Two jobs fall to this part: it clamps a solenoid valve to its base, and it passes flux from the coil's steel housing to a 10 mm armature with a 59 mm² pole. Heights count from the base's top and positions from the valve's axis: a 29.8 mm collar, flush with the top in a recess that flares to 32.9 mm there, pushes up with 9 kN from its gasket; M4 screws at 29.4 x 26 mm come up 5.5 mm, at 3.5 kN each; a 12 mm sleeve holds the armature; the housing, 27 mm in bore, starts at 7.3 mm and must be steadied sideways but not touched from below; and the coil's 20 mm spacer rests at 8.5 mm. Case walls stand at least 17.8 mm away, and at y -8.5, height 6.2, a 4.2 mm screw collar reaches in to x -17, its M3 screw to -16.1; 1,000 a year.

Because it is part of the magnetic circuit, the flange is ferritic 430 stainless, milled and then passivated. Its flat underside spans the valve's collar and, at the plate's ends and corners, the base beyond the recess, so the screws' 14 kN overcomes the gasket's 9 kN and then stops on metal.

The plate is 7 mm thick and tapped right through, which gives each M4 screw 5.5 mm of thread. Its 35.4 x 32 mm outline, with 3 mm corner radii, just surrounds the screws and fits between the case walls.

A round register, 26.9 mm in diameter and 1.5 mm high, enters the housing with 0.05 mm all round. It steadies the housing and passes flux, while the plate's face stays 0.3 mm below the housing's rim. With the register, the 12.2 mm bore surrounds the armature over 8.5 mm. That gap has an area of π x 11.1 x 8.5 = 296 mm², five times the pole's, so its 1.1 mm adds only 0.22 mm to the equivalent air gap.

A notch 2.5 mm deep in one edge clears the case screw and its collar, by 0.3 mm at the closest.

The part in build123d (millimetres):

```python
"""Valve flange. Draws the sleeve into its gasket until it lies on the base itself, steadies the housing, and returns the flux to the armature."""

from build123d import *

EDGE = 0.3
VALVE_SCREWS = (29.4, 26)
FLANGE_T, FLANGE_R, FLANGE_BORE, REGISTER_H, NOTCH_D = 7, 3, 12.2, 1.5, 5
HOUSING_BORE = 27
SEAM = 0.05
JACK_Y = -8.5
STAND = (Align.CENTER, Align.CENTER, Align.MIN)
CUT = Mode.SUBTRACT


def corners(pattern, x=0):
    return [(x + i * pattern[0] / 2, j * pattern[1] / 2) for i, j in ((-1, -1), (1, -1), (1, 1), (-1, 1))]


def boss(d, z0, z1, mode=Mode.ADD):
    with Locations((0, 0, z0)):
        Cylinder(d / 2, z1 - z0, align=STAND, mode=mode)


def bore(d, z0, z1):
    boss(d, z0, z1, CUT)


def rim(d, *heights):
    """The circular edges of that diameter at those heights."""
    return [e for e in edges().filter_by(GeomType.CIRCLE)
            if abs(e.radius - d / 2) < 0.001 and any(abs(e.arc_center.Z - z) < 0.001 for z in heights)]


with BuildPart() as p:
    with BuildSketch():
        RectangleRounded(VALVE_SCREWS[0] + 2 * FLANGE_R, VALVE_SCREWS[1] + 2 * FLANGE_R, FLANGE_R)
        with Locations((-VALVE_SCREWS[0] / 2 - FLANGE_R, JACK_Y)):  # clears the cover screw
            Circle(NOTCH_D / 2, mode=CUT)
    extrude(amount=FLANGE_T)
    boss(HOUSING_BORE - 2 * SEAM, FLANGE_T, FLANGE_T + REGISTER_H)
    bore(FLANGE_BORE, 0, FLANGE_T + REGISTER_H)
    chamfer(rim(FLANGE_BORE, 0), EDGE)
    with Locations(corners(VALVE_SCREWS)):
        bore(4, 0, FLANGE_T)

result = p.part
```
